The spray tank of our drone, with the battery on top, hangs between four legs, and this bracket joins it to one leg. All four are alike: 400 a year.

The leg is a 20 mm round tube, leaning inward by 22 degrees from plumb. Take the point on its axis where a 4.5 mm hole crosses it, level and fore-and-aft. From there, the tank's fixing point is 62.4 mm inward and 0.6 mm lower. It is a brass M4 insert facing straight down, with a flat 12 mm flange. The tank is a hollow moulding, so the insert may stray by up to 1.5 mm; the leg can spring by 0.2 mm of that. Behind the two rear legs a wall of the tank stands 14 mm from the leg's axis, and may stray by 0.8 mm. Its lower edge, 1.4 mm above the hole's axis, is rounded by 8 mm.

Full tank, battery and pumps come to about 16 kg. Allow 3 g for a hard landing, which is 120 N on each bracket. The bracket slides onto the leg from its end. Pesticide drips on it.

The tank has to rest level on a leaning leg, so the bracket takes up the 22 degrees. A collar, 24 mm long with a 20.15 mm bore, slides onto the leg. An M4 bolt across it sets its height and stops it turning. The collar is 26 mm across its flats, which leaves 1 mm to the tank's wall behind a rear leg, or 0.2 mm if the wall strays. The 1.3 mm of float at the tank's screws could close that gap, so the tank must be held clear of both rear collars while its screws are tightened. On a rear leg the bolt's button head, 2.2 mm high, faces the wall and fits under its rounded edge with about 2 mm to spare.

From the collar an arm, 11 mm wide, reaches in to a level pad 6 mm thick. Its hole is 6.6 mm for an M4 screw, which gives 1.3 mm of float each way and leaves the leg 0.2 mm to spring at worst. The insert's 12 mm flange covers the hole from above and a thick washer does so from below, so the screw clamps metal on metal.

The arm deepens towards the leg as the moment grows. Where the level top ends, 29 mm from the screw, it is nearly 11 mm deep. There 120 N gives 3.5 N·m and about 17 MPa.

The tilted profile is milled from both sides in 6061-T6 and the collar's bore from below, then the piece is anodised against the chemicals.

CAD program (build123d, mm):

```python
"""Tank hanger. A collar, bolted through a leg, with an arm on which the flange of an insert in the tank's ledge rests.
The origin is on the leg's axis, at the cross hole. z runs up the leg, 22 degrees off plumb, and x points outward, square to the leg;
INWARD and UPWARD are level and plumb."""

from math import cos, radians, sin
from build123d import *

CLEAR = {3: 3.4, 4: 4.5, 5: 5.5, 6: 6.6}  # ISO 273 clearance holes
LEAD_IN = 0.5
GEAR_SEAT = 20.15
SKID_X = 311
FOAM_D = 35
SKID_Z = FOAM_D / 2
LEG_TILT = 22
HANGER_AT = 314
SEAT_D = 27
SEAT_FLAT = 13
TANK_LEDGE = 310
HANGER_X, HANGER_W, HANGER_T, HANGER_PAD, HANGER_COLLAR = 131, 11, 6, 7, 24
INSERT_FLANGE_T = 2
FLOAT_HOLE = 6.6  # room for the M4 screw to find the tank's insert, which strays by up to 1.5 mm
HANGER_Z = TANK_LEDGE - INSERT_FLANGE_T
Y = Vector(0, 1, 0)
Z = Vector(0, 0, 1)
ON_FLOOR = (Align.CENTER, Align.CENTER, Align.MIN)


def facing(point, way):
    return Location(Plane(origin=point, z_dir=way))


def boss(points, way, d, length, mode=Mode.ADD):
    with Locations(*[facing(p, way) for p in points]):
        Cylinder(d / 2, length, align=ON_FLOOR, mode=mode)


def hole(points, way, d, depth):
    boss(points, way, d, depth, Mode.SUBTRACT)


def mouth(points, way, d):
    """The lead-in chamfer of a bore."""
    with Locations(*[facing(p, way) for p in points]):
        Cone(d / 2 + LEAD_IN, d / 2 - LEAD_IN, 2 * LEAD_IN, align=ON_FLOOR, mode=Mode.SUBTRACT)


def corners(sketch, test):
    return [v for v in sketch.vertices() if test(v.X, v.Y)]


def near(a, b):
    return abs(a - b) < 0.01


INWARD, UPWARD = Vector(-cos(radians(LEG_TILT)), 0, sin(radians(LEG_TILT))), Vector(sin(radians(LEG_TILT)), 0, cos(radians(LEG_TILT)))
HANGER_HOLE = INWARD * (SKID_X - HANGER_AT * sin(radians(LEG_TILT)) - HANGER_X) + UPWARD * (HANGER_Z - SKID_Z - HANGER_AT * cos(radians(LEG_TILT)))

half, tip, heel = HANGER_COLLAR / 2, HANGER_HOLE + INWARD * HANGER_PAD, HANGER_HOLE - INWARD * HANGER_PAD - UPWARD * HANGER_T
toe, neck = tip - UPWARD * HANGER_T, tip - INWARD * (tip.Z - half) / INWARD.Z
with BuildPart() as part:
    with BuildSketch(Plane.XZ) as side:
        Polygon(*[(p.X, p.Z) for p in (neck, tip, toe, heel)], (-SEAT_D / 2 - 1, -half), (SEAT_D / 2, -half), (SEAT_D / 2, half), align=None)
        fillet(corners(side, lambda x, z: near(x, neck.X) or near(x, heel.X)), 10)
    extrude(amount=SEAT_FLAT, both=True)
    with BuildSketch() as plan:
        Circle(SEAT_D / 2)
        Rectangle(HANGER_X, HANGER_W, align=(Align.MAX, Align.CENTER))
        fillet(corners(plan, lambda x, y: near(abs(y), HANGER_W / 2) and x > -SEAT_D), 6.5)
    extrude(amount=HANGER_X, both=True, mode=Mode.INTERSECT)
    hole([(0, 0, HANGER_COLLAR / 2)], -Z, GEAR_SEAT, HANGER_COLLAR)
    mouth([(0, 0, -HANGER_COLLAR / 2)], Z, GEAR_SEAT)
    hole([(0, SEAT_FLAT, 0)], -Y, CLEAR[4], 2 * SEAT_FLAT)
    hole([HANGER_HOLE], -UPWARD, FLOAT_HOLE, HANGER_T)

result = part.part
```
